A latch holds a 12.7 mm tie rod on a hand truck's frame. Design the pivoting piece that grips the rod. Its pin, 6 mm across, is the datum, and it sits in a steel housing 25 mm wide inside.

Latched, the rod's centre is 12 mm behind the pin and 15 above. The rod comes and goes from the rear, and may arrive 2 mm high or low. A locking pawl turns about a point 12 behind the pin and 45 above; its foot sweeps a 19 mm radius and must block this piece from the rear. Freed, the piece turns 30°, its upper end moving rearward, to push the rod out. Its back then drops through a window 12.5 mm wide. A torsion spring of 1.2 mm wire, beside it round the pin, drives it and needs an anchorage 14 mm from the pin. The frame's rail is 13 mm in front of the pin.

The handle can pull the rod with 230 N. Wet and dirty; 40,000 a year.

The rod has to be both held and thrown out, so the jaw is a fork. Its front prong pushes the rod out. Its rear prong rises 3.5 mm above the rod's centre and drops clear as the jaw turns. The fork is 13.1 mm wide for the 12.7 rod, and its floor leaves 2.2 mm below, for a rod that arrives low.

On top, a hollow of 21 mm radius about the pawl's axis gives the pawl 2 mm of room. The horn in front of it meets the pawl's foot. The contact's lever about the pin is about 1.8 times that of the rod's pull, 26.4 mm against 15, so 230 N on the rod puts only about 130 N on the pawl.

This profile at 40,000 a year suits sintered steel, tempered tough. Steam treatment blackens it and closes its pores against rust, without an acid bath, which would stay in them.

The body is 9 mm thick and passes the window. Hubs 12 mm across and 24.2 long keep it central and carry the spring's coil. The 6.5 mm bore turns freely on the pin, and a 2 mm hole anchors the spring.

The part in CadQuery (millimetres):

```python
"""Jaw. Drawn shut, about its pin: the fork holds the tie rod, and the pawl stands in the hollow on top."""

from math import cos, radians, sin
import cadquery as cq

RAIL_X = 152.5
RAIL_W = 25
TIE_D = 12.7
BLOCK_PROUD = 5
BLOCK_X = RAIL_X - RAIL_W - BLOCK_PROUD
CATCH_W = RAIL_X - BLOCK_X
JOGGLE = 2.5
BOX_W = CATCH_W - 2 * JOGGLE
ROD_UP = 30
SLOT_W = 16.7
JAW_AT = (-12, -15)
JAW_PIN = 6
JAW_R = 33
JAW_BACK = 24.5
JAW_HOOK = 3.5
JAW_HUB = 12
PAWL_R = 19
PAWL_T = 9
PAWL_GAP = 2
EYE_AT = 14
JAW_COIL_WIRE = 1.2
JAW_COIL_EYE_ANGLE = -100  # the spring is fitted upside down


def polar(r, angle):
    return r * cos(radians(angle)), r * sin(radians(angle))


def round_corner(sketch, u, v, r):
    """Fillet the corner nearest to (u, v)."""
    return sketch.reset().vertices(cq.selectors.NearestToPointSelector((u, v, 0))).fillet(r).reset()


def outline(corners):
    """A face from (u, v, corner radius), anticlockwise."""
    points = [c[:2] for c in corners]
    shape = cq.Sketch().polygon(points + points[:1])
    for u, v, r in corners:
        if r:
            shape = round_corner(shape, u, v, r)
    return shape


def eye(wire, eye_angle, d, way_up=1):
    """The middle of the hole on whose side a spring's bent end presses."""
    u, v = polar(EYE_AT, eye_angle)
    du, dv = polar((d - wire) / 2, eye_angle - 90)
    return u + du, (v + dv) * way_up


tie_u, tie_v = -JAW_AT[0], -JAW_AT[1]
front, rear = tie_u - TIE_D / 2, tie_u + TIE_D / 2 + 0.4
floor, top = tie_v - SLOT_W / 2 - 0.2, tie_v + JAW_HOOK

side = (
    outline([(-8, -8, 7.5), (10, -8, 10), (JAW_BACK, 1, 8), (JAW_BACK, top, 3.5), (rear, top, 1), (rear, floor, 6.5), (front, floor, 6.5),
             (front, JAW_R + 2, 0), (-12, JAW_R + 2, 0), (-12, 27, 10), (-8, 12, 10)])
    .circle(JAW_R, mode="i")
    .push([(tie_u, tie_v + ROD_UP)])
    .circle(PAWL_R + PAWL_GAP, mode="s")
    .reset()
)
side = round_corner(side, -12, JAW_R, 2)  # brow
side = round_corner(side, front, ROD_UP, 2)
side = side.vertices(">Y").fillet(0.6).reset()  # horn

jaw = cq.Workplane("YZ", origin=(-PAWL_T / 2, 0, 0)).placeSketch(side).extrude(PAWL_T)

# hubs keep it in the middle of the housing
hub_w = BOX_W - 0.8
hubs = cq.Workplane("YZ", origin=(-hub_w / 2, 0, 0)).circle(JAW_HUB / 2).extrude(hub_w)
jaw = (
    jaw.union(hubs)
    .edges(cq.selectors.BoxSelector((-PAWL_T, -1, -1), (PAWL_T, 1, 1)))
    .fillet(0.5)
)

holes = (
    cq.Workplane("YZ", origin=(-BOX_W / 2, 0, 0))
    .circle((JAW_PIN + 0.5) / 2)  # a spring pin swells between its seats
    .moveTo(*eye(JAW_COIL_WIRE, JAW_COIL_EYE_ANGLE, 2, -1))
    .circle(2 / 2)
    .extrude(BOX_W)
)

result = jaw.cut(holes)
```
